Near blade height, a drone's propeller guard needs a rail that meets the wall and ties three posts together. The posts, 5 mm in diameter, stand at radius 52 about the propeller's axis at 93°, 33.5° and −42.5°; they end against the rail from below and continue above it, joined by M3 studs. The 86 mm propeller fills the height from 4.5 mm below the rail's lower face to 1 mm above it. The craft weighs 780 g and should survive touching a flat wall at 1.5 m/s. Corners are left- and right-handed, and 800 rails are needed a year.

A spoke at this height would run into the propeller, so the rail is a bare arc. It is 5.5 wide, from radius 49.25 to 54.75, and passes the blade tips at 6.25. The ends are cut square, 2.5 beyond the last post centres, flush with the posts.

Routed glass-epoxy laminate (G10) of 2.5 mm suits a flat arc that needs no tool, and the same piece turned over fits the mirrored corners. It is cut with carbide or diamond and under extraction, as glass dust harms the lungs. Three 3.2 holes pass the studs, and the posts clamp the rail from both sides.

The longest free span is 64 between post centres. At each hole only 1.15 remains on either side, and 0.9 towards the end. These are the weak places: my estimate is that in phenolic laminate the guard would break near 1 m/s, below the target, which brings 2.25 times the energy. G10, about three times as strong and two and a half times as stiff, takes some 3.6 times the energy before it breaks, which puts the limit near 1.9 m/s. That counts on the whole guard, so G10 is also asked of the designers of the lower and upper guards, at their present thicknesses. The four guards together then weigh about 30 g more than in phenolic, which adds only 4% to the energy. A wall test must settle it.

The model, in FreeCAD:

```python
"""Middle guard."""

import FreeCAD as App
import Part
from FreeCAD import Vector
from math import asin, cos, degrees, radians, sin

GUARD_R, RING_W, SPOKE_W = 52, 5.5, 5
POST_ANGLES = (93, 33.5, -42.5)  # about the propeller's axis, from +x
TIER_T = 2.5  # glass-epoxy laminate (G10); phenolic would break too early at a wall
M3_CLEAR = 3.2


def polar(r, angle):
    return Vector(r * cos(radians(angle)), r * sin(radians(angle)), 0)


GUARD_POSTS = [polar(GUARD_R, angle) for angle in POST_ANGLES]


def guard_outline():
    """The rail: a piece of a ring, with a bar across it at each post that squares the ends."""
    first, last = POST_ANGLES[-1], POST_ANGLES[0]
    middle = (first + last) / 2
    inner, outer = GUARD_R - RING_W / 2, GUARD_R + RING_W / 2
    # the end bars reach half their width past the end posts
    past_inner = degrees(asin(SPOKE_W / 2 / inner))
    past_outer = degrees(asin(SPOKE_W / 2 / outer))
    outer_first, outer_last = polar(outer, first - past_outer), polar(outer, last + past_outer)
    inner_first, inner_last = polar(inner, first - past_inner), polar(inner, last + past_inner)
    return Part.Face(Part.Wire([
        Part.Arc(outer_first, polar(outer, middle), outer_last).toShape(),
        Part.LineSegment(outer_last, inner_last).toShape(),
        Part.Arc(inner_last, polar(inner, middle), inner_first).toShape(),
        Part.LineSegment(inner_first, outer_first).toShape(),
    ]))


guard = guard_outline().extrude(Vector(0, 0, TIER_T))
for post in GUARD_POSTS:
    guard = guard.cut(Part.makeCylinder(M3_CLEAR / 2, TIER_T + 2, post - Vector(0, 0, 1)))

result = guard
Part.show(result)
```
